- Houses the cable joints of an underwater vehicle. It is filled with oil at the sea's pressure plus up to 0.7 bar.
- Datum: centre of the mounting face.
- Inside: a terminal rail 390 mm long on the centreline, held by M5 screws at ±185 mm; its terminals stand 50 mm high and 60 mm wide, and need room for wiring on both sides. One M5 earth screw.
- One end takes three M20 x 1.5 connectors with 12 mm threads, 90 mm apart. The other takes an M14 x 1.5 oil hose.
- Mounts on M10 threads at ±200 by ±183 mm.
- Closed by a flat lid, opened for service.
- May hang lid down or on its side, and must still bleed and drain.
- 40 a year, in seawater.

With oil inside, the walls don't fight the depth. The lid sees only 0.07 MPa on the 467 x 307 mm within the seal groove's outer edge, or 10 kN, which is 0.8 kN on each of twelve M6 screws. What sets the 22 mm wall is what goes into it: the connectors' 12 mm threads in the end, and a seal groove beside a row of screws in the rim.

I mill it from solid 6061-T6 and hard anodise it, all but the earth screw's thread and seat, which are masked: the film insulates, and a lug on it would earth nothing. Forty a year doesn't pay for a casting pattern and the risk of pores, and there is no weld to leak. The room has 12 mm corners for a 20 mm cutter. The groove, 4 wide and 2.4 deep, takes a 3 mm cord. Outside it is 500 x 340 x 110 mm, on a 12 mm foot that stands out 25 mm each side for the mounting screws. The M5 threads stop short of the floor's underside. Two M14 plugs sit at opposite ends and opposite corners, so one is high and one low. Both are 140 mm from the centreline, the one at the hose's end 20 mm above the mounting face and the other 96 mm. At 125 mm out and 26 mm up, and 135 mm out and 84 mm up, they wouldn't reach far enough: lid down, the upper hole would end 7 mm below the room's top and trap 0.9 L of air, and the lower one would leave 19 mm of oil on the lid; on a long side, up to 16 mm of air would stay. Where they are, at most 1 mm of air stays. The last 7 mm of oil comes out with the lid, for the seal groove lies between the lower hole and the lid.

The part in CadQuery (millimetres):

```python
"""Junction box."""

import cadquery as cq


def grid(us, vs):
    return [(u, v) for u in us for v in vs]


def both(size):
    return -size, size


def spread(pitch, count, middle=0):
    return [middle + pitch * (k - (count - 1) / 2) for k in range(count)]


PITCH = {3: 0.5, 4: 0.7, 5: 0.8, 6: 1, 8: 1.25, 10: 1.5, 12: 1.75, 16: 2, 20: 2.5, 24: 3, 30: 3.5}
CLEAR = {3: 3.4, 4: 4.5, 5: 5.5, 6: 6.6, 8: 9, 10: 11, 12: 13.5, 16: 17.5, 20: 22, 24: 26, 30: 33}
PLUG_THREAD, PORT_THREAD = (20, 1.5), (14, 1.5)  # connectors; oil hose and plugs
BOX = (500, 340, 110)
BOX_WALL = 22
BOX_FEET_GRIP = 12  # the thickness under the screw heads
BOX_FEET = grid(both(200), both(183))
BOX_SCREWS, BOX_PLUGS, STRIP_FEET = grid(spread(115, 5), both(163)) + grid(both(243), (0,)), grid(spread(90, 3), (60,)), grid(both(185), (0,))
BOX_BLEEDS = [(-1, (-140, 20)), (1, (140, 96))]  # the end, and the place on it; whichever way the box hangs, one is near the top and one near the bottom
CORD_GROOVE = (4, 2.4)
BOX_OIL_PORT = (0, 60)
BOX_EARTH = (120, 100)


def plate(width, height, radius, start, end):
    """A block with rounded corners, from one level to another."""
    return cq.Workplane("XY", origin=(0, 0, start)).rect(width, height).extrude(end - start).edges("|Z").fillet(radius)


def holes(points, diameter, plane, start, end):
    """Cutters for round holes along the normal of a plane."""
    return cq.Workplane(plane).workplane(offset=start).pushPoints(points).circle(diameter / 2).extrude(end - start)


def tapped(body, points, size, mouth, end):
    """Blind threads, with the core hole three pitches deeper."""
    pitch = PITCH[size]
    body = body.cut(holes(points, size, "XY", mouth, end))
    return body.cut(holes(points, round(size - pitch, 2), "XY", end, end - 3 * pitch))


def cord_groove(length, width, level):
    wide, depth = CORD_GROOVE
    outer = plate(length + 7 + wide, width + 7 + wide, 15.5 + wide / 2, level - depth, level)
    inner = plate(length + 7 - wide, width + 7 - wide, 15.5 - wide / 2, level - depth, level)
    return outer.cut(inner)


BOX_ROOM = (BOX[0] - 2 * BOX_WALL, BOX[1] - 2 * BOX_WALL)

length, width, height = BOX
box = (
    plate(length, width + 50, 20, 0, BOX_FEET_GRIP)
    .union(plate(length, width, 20, 0, height))
    .cut(plate(*BOX_ROOM, 12, BOX_FEET_GRIP, height))
    .cut(cord_groove(*BOX_ROOM, height))
    .cut(holes(BOX_FEET, CLEAR[10], "XY", 0, BOX_FEET_GRIP))
    .cut(holes(BOX_PLUGS, PLUG_THREAD[0], "YZ", 0, length))
    .cut(holes([BOX_OIL_PORT], PORT_THREAD[0], "YZ", 0, -length))
)
for end, point in BOX_BLEEDS:
    box = box.cut(holes([point], PORT_THREAD[0], "YZ", 0, end * length))
box = tapped(box, BOX_SCREWS, 6, height, height - 16)
box = tapped(box, [*STRIP_FEET, BOX_EARTH], 5, BOX_FEET_GRIP, BOX_FEET_GRIP - 7)

result = box
```
